Eight battery cells stand in a row before a tester's front panel, each on a spring probe. This part holds the probes and, below them, a cable socket for each channel. Datum: the middle of its top face's rear edge, at the panel.

- Probes: x from -150 to 158 in steps of 44, 24 in front of the panel. Each has an insulating spigot 12.2 across and 1.3 long that enters from above, and an insulating washer and a nut below.
- Each probe pushes down with up to 12 N.
- Sockets: M16 thread, flange 19, facing front, 17.5 left of each probe and 16.5 below the datum. Their flange seats lie 38 in front of the panel.
- Fixing points: two M4 nuts in the panel at x ±188.5, 14 below the datum.
- A ledge on the panel, 356 long, reaches 36 out; its underside is 27 below the datum. It closes the space from below, and its edges should be hidden.
- Width available: x ±197.
- 3,000 needed yearly.

Probes need a horizontal face and sockets a vertical one, so the part is an angle with closed ends. I cut it by laser from 1.5 mm DC01, bend it and powder coat it. At 3,000 a year this avoids a press tool. Rounded ends on the face would have legs of 3 mm, all of it bend, and a press brake needs about 6 mm in this sheet. So the face runs flat to x ±182 below the top's bend, and the end walls reach forward there to 0.2 mm behind it.

It is 364 long and 38 deep. The face is 28 high, 1 mm more than the ledge needs, so it covers the ledge's front edge. The end walls stiffen the shell and turn outward at the panel into tabs, 388 over both, with 4.5 mm holes for the M4 screws. These carry the 8 x 12 = 96 N of the probes.

The probe holes are 12.6 mm, 0.2 a side round the spigots. The spigot is shorter than the sheet is thick, so the washer below clamps on the steel. The socket holes are 16.2 mm and leave 11.8 mm of the face's height. The top runs right up to the panel, so no gap shows behind the probes.

CAD program (OpenSCAD, mm):

```openscad
// Lower rail.

$fn = 96;

PLATE = 1.5;  // front panel and rails
BEND = 1;  // inside radius
RAIL_BEND = 1.5;
PLATE_R = PLATE + BEND;
RAIL_R = PLATE + RAIL_BEND;
SEAM = 0.2;
CLEAR_4 = 4.5;  // clearance hole for M4
CHANNELS = 8;
PITCH = 44;
CHANNEL_MID = 27;
CHANNEL_X = [for (k = [0 : CHANNELS - 1]) CHANNEL_MID + PITCH * (k - (CHANNELS - 1) / 2)];
CELL_Y = -24;  // axis of probes and contacts
RAIL_MID = 23;
RAIL_L = 364;
RAIL_D = 38;
TAB_L = 12;
TAB_R = 3;
RAIL_SCREW_DX = 188.5;
LOWER_TOP = 27;
LOWER_H = 28;
LOWER_SCREW_Z = 13;
SOCKET_DX = -17.5;
SOCKET_Z = 10.5;
SOCKET_HOLE = 16.2;
COLLAR_HOLE = 12.6;
eps = 0.01;

// A square bend and its flange, about the middle of the outside corner.
// The sheet comes along +x, the flange leaves along +y; the sheet's end
// runs eps into its neighbour.
module fold(leg, length, r = RAIL_BEND) {
    outer = r + PLATE;
    step = 360 / $fn;
    linear_extrude(length, center = true)
        polygon(concat(
            [[-outer - eps, 0]],
            [for (a = [-90 : step : 0]) [-outer + outer * cos(a), outer + outer * sin(a)]],
            leg > outer ? [[0, leg], [-PLATE, leg]] : [],
            [for (a = [0 : -step : -90]) [-outer + r * cos(a), outer + r * sin(a)]],
            [[-outer - eps, PLATE]]
        ));
}

// A round hole through a sheet, from its face at z = 0 along +z.
module pierce(d) {
    translate([0, 0, -eps])
        cylinder(d = d, h = PLATE + 2 * eps);
}

module both_sides() {
    children();
    mirror([1, 0, 0]) children();
}

// Top, face and end walls, about the middle of the top's rear edge.
module rail_shell() {
    flat = RAIL_L / 2 - RAIL_R;
    start = RAIL_R - RAIL_D + SEAM;
    front = PLATE - RAIL_D + SEAM;  // of the end walls, below their bend
    rear = -PLATE_R;

    // the top runs on to the panel
    translate([-flat, RAIL_R - RAIL_D, -PLATE])
        cube([2 * flat, RAIL_D - RAIL_R, PLATE]);

    translate([0, -RAIL_D, 0])
        rotate([90, 0, 90]) rotate(180)
            fold(LOWER_H, 2 * flat);

    both_sides() {
        // below the top's bend the face runs flat across the end wall;
        // the corner keeps its bend relief
        translate([flat - eps, -RAIL_D, -LOWER_H])
            cube([RAIL_R + eps, PLATE, LOWER_H - RAIL_R]);
        // end wall
        translate([RAIL_L / 2, (start + rear) / 2, 0])
            rotate([-90, 0, 0])
                fold(LOWER_H, rear - start);
        // below its bend it reaches forward to the face
        translate([RAIL_L / 2 - PLATE, front, -LOWER_H])
            cube([PLATE, start - front + eps, LOWER_H - RAIL_R]);
    }
}

// Screw tab at the right end, with the bend from the end wall.
module tab() {
    translate([RAIL_L / 2 - PLATE, 0, -(LOWER_H + RAIL_R) / 2])
        rotate([180, 0, 90])
            fold(PLATE_R + eps, LOWER_H - RAIL_R, BEND);

    rotate([90, 0, 0])
        linear_extrude(PLATE)
            hull() {
                translate([RAIL_L / 2 + BEND, -LOWER_H])
                    square([TAB_L - BEND - TAB_R, LOWER_H]);
                for (z = [-LOWER_H + TAB_R, -TAB_R])
                    translate([RAIL_L / 2 + TAB_L - TAB_R, z])
                        circle(TAB_R);
            }
}

difference() {
    union() {
        rail_shell();
        both_sides() tab();
    }

    for (x = CHANNEL_X) {
        translate([x - RAIL_MID, CELL_Y, 0])
            rotate([180, 0, 0])
                pierce(COLLAR_HOLE);
        translate([x - RAIL_MID + SOCKET_DX, -RAIL_D, SOCKET_Z - LOWER_TOP])
            rotate([-90, 0, 0])
                pierce(SOCKET_HOLE);
    }

    both_sides()
        translate([RAIL_SCREW_DX, 0, LOWER_SCREW_Z - LOWER_TOP])
            rotate([90, 0, 0])
                pierce(CLEAR_4);
}
```
